Between two ball bushes in one 22 mm seat, a ring is needed that keeps them apart and passes fresh grease to both. The seat is 66.8 mm long, each bush takes 32 mm of it, and a 12 mm rod slides through the middle. Grease comes in through a 4 mm port in the seat's wall, opposite the middle of the ring, and the ring may sit at any angle. It carries no load beyond light end contact; 1200 are used a year.

The bushes leave 2.8 mm of the seat free. A ring 2.5 mm thick fills that and leaves 0.3 mm of end room, so the stack is never squeezed. With almost no load, 6061 turned from bar is enough.

Nobody can steer the ring's angle once it is in the seat. A groove 1.1 mm wide therefore runs right round the outside, down to 19.5 mm diameter, and collects grease from the port wherever the ring stands. Two 1 mm holes, opposite each other, lead from the groove to the inside, where the grease reaches both bushes along the rod.

The outside is 21.8 mm, which slides freely into the 22 mm seat. The 14 mm bore stays 1 mm clear of the rod all round. The outer edges are broken by 0.2 mm.

CAD program (build123d, mm):

```python
"""Grease spacer."""

from build123d import *

BUSH_OD = 22
SPACER_L, SPACER_OD, SPACER_ID, SPACER_GROOVE_D, SPACER_GROOVE_W, SPACER_HOLE, SPACER_EDGE = 2.5, 21.8, 14, 19.5, 1.1, 1, 0.2
RIGHT = (1, 0, 0)
LOW = (Align.CENTER, Align.CENTER, Align.MIN)


def on(face, points):
    """Locations on a face, with z pointing out of it."""
    return Locations(*[Plane(origin=point, z_dir=face) for point in points])


def cut(cutter):
    add(cutter, mode=Mode.SUBTRACT)


def ring(outer, inner, length, z=0):
    """A plain ring that stands on z: a groove's room, or a sleeve."""
    with BuildPart() as sleeve:
        with BuildSketch(Plane.XY.offset(z)):
            Circle(outer / 2)
            Circle(inner / 2, mode=Mode.SUBTRACT)
        extrude(amount=length)
    return sleeve.part


with BuildPart() as spacer:
    Cylinder(SPACER_OD / 2, SPACER_L, align=LOW)
    chamfer(spacer.edges().filter_by(GeomType.CIRCLE), SPACER_EDGE)
    Hole(SPACER_ID / 2)
    cut(ring(BUSH_OD, SPACER_GROOVE_D, SPACER_GROOVE_W, (SPACER_L - SPACER_GROOVE_W) / 2))
    with on(RIGHT, [(0, 0, SPACER_L / 2)]):
        Cylinder(SPACER_HOLE / 2, BUSH_OD, mode=Mode.SUBTRACT)

result = spacer.part
```
